Each LED of a stage wash light needs its own optic, which turns the light of four coloured dies into one even beam of about 25 degrees. Heights are from the face of the LED's circuit board. The LED is 8.4 mm in diameter and 2.6 mm high, with a dome of 2.9 mm radius on top that reaches 5.5 mm and must not be touched. A surrounding holder offers a rim at 13.5 mm with a 32.2 mm bore, and pushes the optic forward against a plate at 15 mm, which has a 32.5 mm opening. The next optic is 36 mm away, centre to centre. The light uses 18, so 360,000 are needed a year.

Only 15 mm of height is available, so a plain lens would miss most of the side light. I use total reflection: a pocket over the LED takes in the steeper rays and an outer tier the flatter ones; two domes bend the middle rays, and the curved walls reflect the rest forward. The walls have 36 facets round and five bands high, which blur the four dies together. The 25 degrees is an estimate until a moulded sample is measured.

Clear acrylic is injection moulded in polished steel. A solid body would be thick, cool slowly and sink, so a groove from behind splits the reflecting wall into two tiers and a small well hollows the face. That keeps the walls to about 6 mm or less.

The pocket's dome stays 1 mm clear of the LED. A 35 mm flange, 1.5 mm thick, sits between rim and plate, and a slightly tapered 32 mm spigot centres the lens in the bore. The mould parts and gates at the flange, outside the beam.

CAD program (FreeCAD, mm):

```python
"""Lens. A beam of about 25 degrees: faceted walls reflect and mix the side rays, and two domes bend the middle ones. z = 0 is the LED board's face."""

import math
import FreeCAD as App
import Part
from FreeCAD import Vector

POST_H = 15
LENS_FLANGE_D, LENS_FLANGE_T, LENS_SPIGOT_D = 35, 1.5, 32
LENS_OUTER, LENS_INNER = [(11.1, 3.6), (13.7, 6.6), (15.8, 10.2)], [(4.8, 5.2), (7.1, 8.3), (8.9, 12)]  # radius and height of three points of each arc
LENS_FACETS, LENS_BANDS, LENS_GROOVE_R = 36, 5, 10.3
LENS_POCKET, LENS_WELL, LENS_BULGE = (4, 7.8), (4.5, 10.8), 1.3  # radius, height of the floor


def faceted_cone(points):
    wall = Part.Arc(*(Vector(r, 0, z) for r, z in points)).toShape()
    bands = wall.discretize(Number=LENS_BANDS + 1)
    angles = [2 * math.pi * i / LENS_FACETS for i in range(LENS_FACETS)]
    wires = []
    for band in bands:
        corners = [Vector(band.x * math.cos(a), band.x * math.sin(a), band.z) for a in angles]
        wires.append(Part.makePolygon(corners + corners[:1]))
    return Part.makeLoft(wires, True, True)


def revolve(wire):
    return Part.Face(wire).revolve(Vector(0, 0, 0), Vector(0, 0, 1), 360)


seat, root = POST_H - LENS_FLANGE_T, LENS_INNER[-1][1]

# it centres the lens in the holder
spigot_and_flange = revolve(Part.makePolygon([
    Vector(0, 0, LENS_OUTER[-1][1]),
    Vector(LENS_SPIGOT_D / 2 - 0.1, 0, LENS_OUTER[-1][1]),
    Vector(LENS_SPIGOT_D / 2, 0, seat),
    Vector(LENS_FLANGE_D / 2, 0, seat),
    Vector(LENS_FLANGE_D / 2, 0, POST_H),
    Vector(0, 0, POST_H),
    Vector(0, 0, LENS_OUTER[-1][1]),
]))
lens = faceted_cone(LENS_OUTER).fuse(spigot_and_flange)

# A groove from behind parts the reflecting wall into two tiers, so that no wall is over 6 thick
groove = Part.makeCone(LENS_GROOVE_R + 0.3, LENS_GROOVE_R, root)
lens = lens.cut(groove).fuse(faceted_cone(LENS_INNER))

# the pocket over the LED and the well in the face
for r, floor, mouth in ((*LENS_POCKET, LENS_INNER[0][1]), (*LENS_WELL, POST_H)):
    crown = floor + math.copysign(LENS_BULGE, mouth - floor)
    dome_r = (r**2 + LENS_BULGE**2) / (2 * LENS_BULGE)
    drop = dome_r - math.sqrt(dome_r**2 - (r / 2) ** 2)  # of the dome at half its radius
    top, rim = Vector(0, 0, crown), Vector(r, 0, floor)
    dome = Part.Arc(top, Vector(r / 2, 0, crown - math.copysign(drop, mouth - floor)), rim).toShape()
    sides = Part.makePolygon([rim, Vector(r + 0.2, 0, mouth), Vector(0, 0, mouth), top])
    recess = revolve(Part.Wire([dome] + sides.Edges))
    lens = lens.cut(recess)

result = lens
Part.show(result)
```
